Behind the dome of an underwater vehicle a small camera tilts ±60°. This frame carries its servo and its pivot, in the dry. Datum: the level tilt axis, at mid-width; sizes in mm.
- It sits in a 104 bore and steadies the front of an electronics tray, which meets it 42 behind the axis with M3 screws at ±22, 13 above. A flange with an 83 bore ends 34 behind the axis.
- Servo: case 23 × 12 × 22, its output on the axis toward port. Its tabs seat 3.5 to port of the middle, with screws 8.5 ahead of and 19.5 behind the axis. Its lead, three 1 mm wires, leaves the rear end of the case 6 to 10 to starboard of the middle.
- To starboard, an M3 screw on the axis carries a pivot bush from 17 outward.
- The camera's cradle swings with its back wall 14.5 from the axis.
- A leak probe, 12 × 8, sticks to the rear face, 46.5 below the axis.
- Wires pass lengthwise. The servo stalls at 0.25 N m. 200 a year.

Two cheeks standing on a disc would need a mould with slides, too much for 200 a year. Printed in PA12 powder, lying on its disc, the frame needs no tool.

The disc is 103 mm across and 5 thick, so it steadies the tray with 0.5 mm of play all round. Its front face is 37 mm behind the axis, 3 mm clear of the flange. Four slots pass the wires; below them a solid edge is left for the leak probe.

The servo cheek is 7.5 mm thick to give its tapping screws depth, with a window for the case. Its end is rounded to 12 mm about the axis, which stays inside the cradle's 14.5 through the whole swing. The pivot cheek is 4 mm thick and 1 mm clear of the servo case. The M3 screws go into inserts in 4 mm holes.

The window is open through the top edge of the cheek, over its full 23.5 mm length, so that the servo drops in from above with its lead on. The cheek ends 4 mm to starboard of the middle and the wires leave the case from 6 on, so they pass it 2 mm clear. The tabs would make the servo enter a closed window from port, and there its 1 mm wires would find 0.5 mm at most between case and window. The rail left below, 3.75 mm high and 7.5 thick, bears about 13 MPa at stall, where printed PA12 stands some 45.

The model, in FreeCAD:

```python
"""Camera frame. From the tilt axis. The disc guides the tray in the tube; one cheek carries the servo, the other the pivot bush."""

import math

import FreeCAD as App
import Part
from FreeCAD import Vector

COLLAR = 10
SPIGOT = 22
HULL_BORE = 104
HULL_Y = (-110, 166)
DOME_SKIRT = 2
TRAY_Y = (-80, HULL_Y[1] - SPIGOT)
LIP_SCREW = (22, 13)
TILT_Y = HULL_Y[0] - COLLAR - DOME_SKIRT
DISC_D, DISC_T = HULL_BORE - 1, 5
SERVO, SERVO_TOP, SERVO_AHEAD, SERVO_TAB, SERVO_HOLES = (23, 12, 22), 10, 6, (4, 2.5), (-8.5, 19.5)
HORN_X = 17.5
CHEEK_R = 12
CHEEK_T = 7.5
PIVOT_CHEEK_T = 4
X = Vector(1, 0, 0)
Y = Vector(0, 1, 0)

DISC_AT = TRAY_Y[0] - TILT_Y
SERVO_SEAT = SERVO_TOP - sum(SERVO_TAB)
PIVOT_CHEEK = -HORN_X + 0.5


def slot(x, z, length, width, angle=0):
    """A slot through the disc, lying along x before it is turned."""
    r = width / 2
    a = length / 2 - r
    wire = Part.Wire([
        Part.makeLine(Vector(-a, 0, -r), Vector(a, 0, -r)),
        Part.Arc(Vector(a, 0, -r), Vector(a + r, 0, 0), Vector(a, 0, r)).toShape(),
        Part.makeLine(Vector(a, 0, r), Vector(-a, 0, r)),
        Part.Arc(Vector(-a, 0, r), Vector(-a - r, 0, 0), Vector(-a, 0, -r)).toShape(),
    ])
    solid = Part.Face(wire).extrude(Y * DISC_T)
    solid.rotate(Vector(0, 0, 0), Y, angle)
    solid.translate(Vector(x, DISC_AT - DISC_T, z))
    return solid


def cheek(x, r, thick):
    """A plate across x, round about the tilt axis and running back to the disc."""
    h = min(r, 10)
    y = math.sqrt(r**2 - h**2)
    wire = Part.Wire([
        Part.Arc(Vector(x, y, h), Vector(x, -r, 0), Vector(x, y, -h)).toShape(),
        Part.makeLine(Vector(x, y, -h), Vector(x, DISC_AT, -h)),
        Part.makeLine(Vector(x, DISC_AT, -h), Vector(x, DISC_AT, h)),
        Part.makeLine(Vector(x, DISC_AT, h), Vector(x, y, h)),
    ])
    return Part.Face(wire).extrude(X * thick)


frame = Part.makeCylinder(DISC_D / 2, DISC_T, Vector(0, DISC_AT - DISC_T, 0), Y)
frame = frame.cut([slot(0, s * 62 / 2, 52, 20) for s in (1, -1)]
                  + [slot(s * 72 / 2, 0, 36, 16, 90) for s in (1, -1)])
frame = frame.fuse([
    cheek(SERVO_SEAT - CHEEK_T, CHEEK_R, CHEEK_T),
    cheek(PIVOT_CHEEK, CHEEK_R / 2, PIVOT_CHEEK_T),
]).removeSplitter()

# open at the top: the servo drops in with its lead on
pocket = Part.makeBox(
    2 * CHEEK_T + 1, SERVO[0] + 0.5, 2 * CHEEK_R,
    Vector(SERVO_SEAT - CHEEK_T - 0.5, -SERVO_AHEAD - 0.25, -(SERVO[1] + 0.5) / 2),
)
holes = [Part.makeCylinder(1.7 / 2, CHEEK_T, Vector(SERVO_SEAT - CHEEK_T, y, 0), X) for y in SERVO_HOLES]
holes.append(Part.makeCylinder(4 / 2, PIVOT_CHEEK_T, Vector(PIVOT_CHEEK, 0, 0), X))
holes += [Part.makeCylinder(4 / 2, DISC_T, Vector(s * LIP_SCREW[0], DISC_AT - DISC_T, LIP_SCREW[1]), Y) for s in (1, -1)]

result = frame.cut([pocket] + holes).removeSplitter()
Part.show(result)
```
